A belt tensioner's arm swings 22 degrees on this pivot, which stands on a mower's deck. The arm's hub has a 16 mm bore, is 28 mm long, and must run with its lower end 3 mm above the deck. An M10 bolt through the deck clamps the pivot, under a washer 30 mm across that also keeps the hub on. Spring and belt together pull sideways with 750 N, at 31 mm above the deck. The hub must stay free when the bolt is tight. Dust and belt wear are normal; 300 a year.

The bolt has to be tight while the arm stays loose, so the sleeve takes the clamping force and is longer than the hub. Its length is 3 + 28 + 0.5 = 31.5 mm, which leaves 0.5 mm of end play.

The journal is 15.92 mm, 0.08 mm under the hub's bore. The foot is a flange 30 mm across and 3 mm thick. It sets the hub's height and spreads the tipping moment over the deck. A 10.5 mm bore takes the bolt.

Just above the flange the moment is 750 x 28 = 21,000 N mm. The hollow section has a modulus of 320 mm³, so bending gives about 65 MPa. The clamping force gives more: at its normal torque of 48 N m, an M10 bolt of class 8.8 presses with about 29 kN on 112 mm², which is 260 MPa. Together they come to some 325 MPa on the pressed side, and normalised C45 yields from about 305 MPa. So the bolt is tightened to 35 N m and no more. It then presses with about 21 kN, or 190 MPa, and the sum is 255 MPa, which C45 carries. The foot needs only about 6 kN to stay flat on the deck. Mild steel, at 235 MPa, would yield, and it wears faster too. It is turned and drilled from bar, with a small chamfer at the top to lead the hub on.

CAD program (build123d, mm):

```python
"""Jockey sleeve."""

from build123d import *

BASE = (Align.CENTER, Align.CENTER, Align.MIN)
LEAD = 0.5  # lead-in of seats and shaft ends
SPACER_D = 30
JOCKEY_ARM_Z = 3
JOCKEY_HUB = (28, 28)
JOCKEY_SLEEVE = 16
JOCKEY_PLAY = 0.5  # end play of the arm, for welding and coat


def rims(part, *circles):
    """The round edges at (diameter, z)."""
    return [e for e in part.edges().filter_by(GeomType.CIRCLE) if any(abs(2 * e.radius - d) < 0.01 and (e.arc_center - Vector(0, 0, z)).length < 0.01 for d, z in circles)]


JOCKEY_SLEEVE_L, JOCKEY_JOURNAL, JOCKEY_BORE = JOCKEY_ARM_Z + JOCKEY_HUB[1] + JOCKEY_PLAY, JOCKEY_SLEEVE - 0.08, 10.5

with BuildPart() as pivot:
    Cylinder(SPACER_D / 2, JOCKEY_ARM_Z, align=BASE)
    Cylinder(JOCKEY_JOURNAL / 2, JOCKEY_SLEEVE_L, align=BASE)
    chamfer(rims(pivot, (JOCKEY_JOURNAL, JOCKEY_SLEEVE_L)), LEAD)
    Cylinder(JOCKEY_BORE / 2, JOCKEY_SLEEVE_L, align=BASE, mode=Mode.SUBTRACT)

result = pivot.part
```
